This is the outer lever of a one-hand leather punch: a handle behind, a jaw in front. Work from the pivot centre with the tool shut, x forward and y up.

The other lever is 12 mm wide. It comes from the upper handle, passes down through this one at the pivot and swings 13° in it. The pivot rivet has a 5.9 mm shank and a 4.9 mm end to be fixed on the far side. The jaw holds an anvil with a 3.9 mm stem at x = 51, seated facing down at y = 9.5. The anvil is 9 mm across and 3 mm thick. It closes on the top one of six punch tubes, which stand out from a turret on the other lever. The turret turns about (51, -22), with the tubes' tips 28.5 mm from there, and the jaw must clear them.

The other lever also carries a rivet at (-22, 5.5). Its 6 mm tail, on the far side, must stop the opening at 13°. On the near side a latch tab, its outer face 14 mm from that rivet, swings down to 16.5° above x and must hold this lever 1.5° from shut.

Loads are 700 N up on the anvil and 300 N from the hand, 120 mm behind the pivot. A return spring presses down inside the handle. Expect damp and sweat; 200,000 a year.

Since another lever has to pass through, I fold this one as a channel that opens upward, with a window in its back at the pivot. It is 1.5 mm S355, 15.4 mm wide at the joint for 0.2 mm of play on each side, and narrows to 12 mm at handle and jaw. The window is cut in the flat blank. Two forming strokes follow, then trimming, piercing and reaming, so that the holes line up.

The two walls have different upper edges. The near one has a tooth for the latch tab, and the far one a hook that lands on the rivet's tail. Neither needs an extra part.

The jaw's back ends at the window in an 11 mm round notch, cut square to the sheet, which leaves a blunt edge of full thickness. The jaw's root is the weak place, at an estimated 346 MPa against a yield of 355 MPa, so it needs a life test. The nose is closed. The lever is polished and chromed.

The part in FreeCAD (millimetres):

```python
"""Anvil lever."""

import math
import FreeCAD as App
import Part
from FreeCAD import Vector

SHEET = 1.5
WIDTH, SIDE_PLAY = 12, 0.2
JOINT_WIDTH = WIDTH + 2 * (SIDE_PLAY + SHEET)
BACK_R, JAW_R = 5, 3
STROKE = 13
PIVOT_HOLE, TENON_HOLE = 6, 5  # the rivet's shoulder bears inside the far wall
REACH = 51  # pivot to the working tube's axis
NOSE_X = 60
GRIP_X, GRIP_PITCH, GRIP_COUNT = -97, 11, 9
GRIP_LINE, GRIP_ANGLE, GRIP_DEPTH = (13.5, 0.7), 48, 0.3  # the grip is a row of plain crosses
TURRET = Vector(REACH, -22, 0)
TIP_R = 28.5
FIT = 0.1  # added to the rivet tail's diameter where the hook lands on it
ANVIL_H = 3
ANVIL_HOLE = 4
ANVIL_SEAT = TURRET.y + TIP_R + ANVIL_H
X_AXIS, Y_AXIS, Z_AXIS = Vector(1, 0, 0), Vector(0, 1, 0), Vector(0, 0, 1)
LATCH_PLACE = App.Placement(Vector(-22, 5.5, 0), App.Rotation(Z_AXIS, 28))
LATCH_TAIL = (6, 2, 1.7)


def on(place, x, y):
    """A point of a placed piece, as (x, y) of the lever."""
    point = place.multVec(Vector(x, y, 0))
    return point.x, point.y


FORM_TAIL, FORM_FRONT, FORM_DEPTH, FORM_LAP = -160, 72, 50, 4
HANDLE_BACK = [(FORM_TAIL, -31.8, 0), (-78, -35, 330), (-18, -20.2, 30), (FORM_LAP, -15.8, 0)]
HANDLE_PLAN = [(FORM_TAIL, WIDTH / 2, 0), (-52, WIDTH / 2, 60), (-32, JOINT_WIDTH / 2, 60), (FORM_LAP, JOINT_WIDTH / 2, 0)]
JAW_BACK = [(-FORM_LAP, -17.4, 0), (13.5, -10, 8), (23, 2.2, 6), (42, ANVIL_SEAT, 20), (FORM_FRONT, ANVIL_SEAT, 0)]
JAW_PLAN = [(-FORM_LAP, JOINT_WIDTH / 2, 0), (19, JOINT_WIDTH / 2, 25), (31, WIDTH / 2, 25), (NOSE_X, WIDTH / 2, 5.5)]
ANVIL_SIDE = [
    (24, 19.5, 80), (65, 15.5, 0), (65, 0, 0),  # jaw
    (32, 0, 0), (30, 3.8, 0), (20.5, 1.8, 14), (13.5, -5.5, 10), (-18.5, -17, 4), (-22, -38, 0),  # window
    (-154, -38, 0), (-154, -30, 5), (-148.5, -21.3, 8), (-88, -21.3, 350), (-38, -10.2, 35), (-19.6, 2, 8)]  # handle
# the jaw's back ends in a round notch with a blunt edge
GULLET_D = 11
GULLET_PLACE = App.Placement(Vector(20.8, 0.5, 0), App.Rotation(Z_AXIS, 35)) * App.Placement(Vector(0, 0, 0), App.Rotation(X_AXIS, 90))
TOOTH = [(-11, 7.2, 5), (-6.3, 7.4, 1.6), (-8.9, 10.7, 0.6), (-4.5, 12, 10)]
STUD = (
    App.Placement(Vector(0, 0, 0), App.Rotation(Z_AXIS, -STROKE))
    * LATCH_PLACE
    * App.Placement(Vector(0, 0, 0), App.Rotation(Z_AXIS, -42))
)
STUD_R = (LATCH_TAIL[0] + FIT) / 2
HOOK = [(*on(STUD, 3.6, STUD_R), 3), (*on(STUD, -3, STUD_R), 1.5), (*on(STUD, -3, 7.5), 2.5), (-12, 18, 10), (-2, 12.7, 10)]


def rounded(corners):
    """A closed outline from corners (x, y, radius)."""
    points = [Vector(x, y, 0) for x, y, _ in corners]
    bends = []
    for i, corner in enumerate(points):
        radius = corners[i][2]
        before = (points[i - 1] - corner).normalize()
        after = (points[(i + 1) % len(points)] - corner).normalize()
        half = before.getAngle(after) / 2
        start = corner + before * (radius / math.tan(half))
        end = corner + after * (radius / math.tan(half))
        middle = None
        if radius:
            middle = corner + (before + after).normalize() * (radius / math.sin(half) - radius)
        bends.append((start, middle, end))
    edges = []
    for i, (start, middle, end) in enumerate(bends):
        edges.append(Part.LineSegment(bends[i - 1][2], start).toShape())
        if middle is not None:
            edges.append(Part.Arc(start, middle, end).toShape())
    return Part.Face(Part.Wire(edges))


def shrunk(corners, inset):
    """The corners of a counterclockwise outline, with every side moved in by inset."""
    points = [Vector(x, y, 0) for x, y, _ in corners]
    moved = []
    for i, corner in enumerate(points):
        radius = corners[i][2]
        before = (points[i - 1] - corner).normalize()
        after = (points[(i + 1) % len(points)] - corner).normalize()
        half = before.getAngle(after) / 2
        shift = inset if after.cross(before).z > 0 else -inset  # hollow corners go the other way
        point = corner + (before + after).normalize() * (shift / math.sin(half))
        moved.append((point.x, point.y, radius - shift if radius else 0))
    return moved


def trough(back, plan, rim, radius, inset):
    """What a channel encloses, from its back to y = rim: inset 0 gives its outside, SHEET its inside."""
    side = rounded(shrunk([*back, (back[-1][0], rim, 0), (back[0][0], rim, 0)], inset))
    top = rounded(shrunk([(x, -z, r) for x, z, r in plan] + plan[::-1], inset))
    side = side.translated(Vector(0, 0, -JOINT_WIDTH)).extrude(Vector(0, 0, 2 * JOINT_WIDTH))
    top = top.rotated(Vector(0, 0, 0), X_AXIS, 90).translated(Vector(0, -rim, 0)).extrude(Vector(0, 2 * rim, 0))
    form = side.common(top)
    # the long edges of the back, not those at the rim
    edges = [e for e in form.Edges if e.BoundBox.XLength > 0.01 and e.BoundBox.YMin < rim / 2]
    return form.makeFillet(radius - inset, edges)


def anvil_form(inset):
    front = Part.makeBox(FORM_FRONT, 3 * FORM_DEPTH, 2 * JOINT_WIDTH, Vector(0, -1.5 * FORM_DEPTH, -JOINT_WIDTH))
    handle = trough(HANDLE_BACK, HANDLE_PLAN, FORM_DEPTH, BACK_R, inset).cut(front)
    jaw = trough(JAW_BACK, JAW_PLAN, FORM_DEPTH, JAW_R, inset).common(front)
    return handle.fuse(jaw).removeSplitter()


def gripped(form):
    """The form with a row of crosses coined into its back."""
    length, width = GRIP_LINE
    line = Part.makeBox(length, FORM_DEPTH, width, Vector(-length / 2, -FORM_DEPTH, -width / 2))
    cross = line.rotated(Vector(0, 0, 0), Y_AXIS, GRIP_ANGLE).fuse(
        line.rotated(Vector(0, 0, 0), Y_AXIS, -GRIP_ANGLE)
    ).removeSplitter()
    first = GRIP_X - GRIP_PITCH * (GRIP_COUNT - 1) / 2
    crosses = Part.makeCompound(
        [cross.translated(Vector(first + i * GRIP_PITCH, 0, 0)) for i in range(GRIP_COUNT)]
    )
    lines = crosses.cut(form.translated(Vector(0, GRIP_DEPTH, 0)))
    return form.cut(lines)


walls = []
for edge, hole, way in ((TOOTH, PIVOT_HOLE, 1), (HOOK, TENON_HOLE, -1)):
    wall = rounded(ANVIL_SIDE + edge).extrude(Vector(0, 0, way * JOINT_WIDTH))
    walls.append(wall.cut(Part.makeCylinder(hole / 2, JOINT_WIDTH, Vector(0, 0, 0), Vector(0, 0, way))))
walls = walls[0].fuse(walls[1]).removeSplitter()

gullet = Part.makeCylinder(
    GULLET_D / 2,
    2 * (JAW_R + SHEET),
    GULLET_PLACE.multVec(Vector(0, 0, -(JAW_R + SHEET))),
    GULLET_PLACE.Rotation.multVec(Z_AXIS),
)
anvil_hole = Part.makeCylinder(ANVIL_HOLE / 2, 4 * SHEET, Vector(REACH, ANVIL_SEAT - 2 * SHEET, 0), Y_AXIS)

lever = (
    gripped(anvil_form(0))
    .cut(anvil_form(SHEET))
    .common(walls)
    .cut(gullet)
    .cut(anvil_hole)
    .removeSplitter()
)

result = lever
Part.show(result)
```
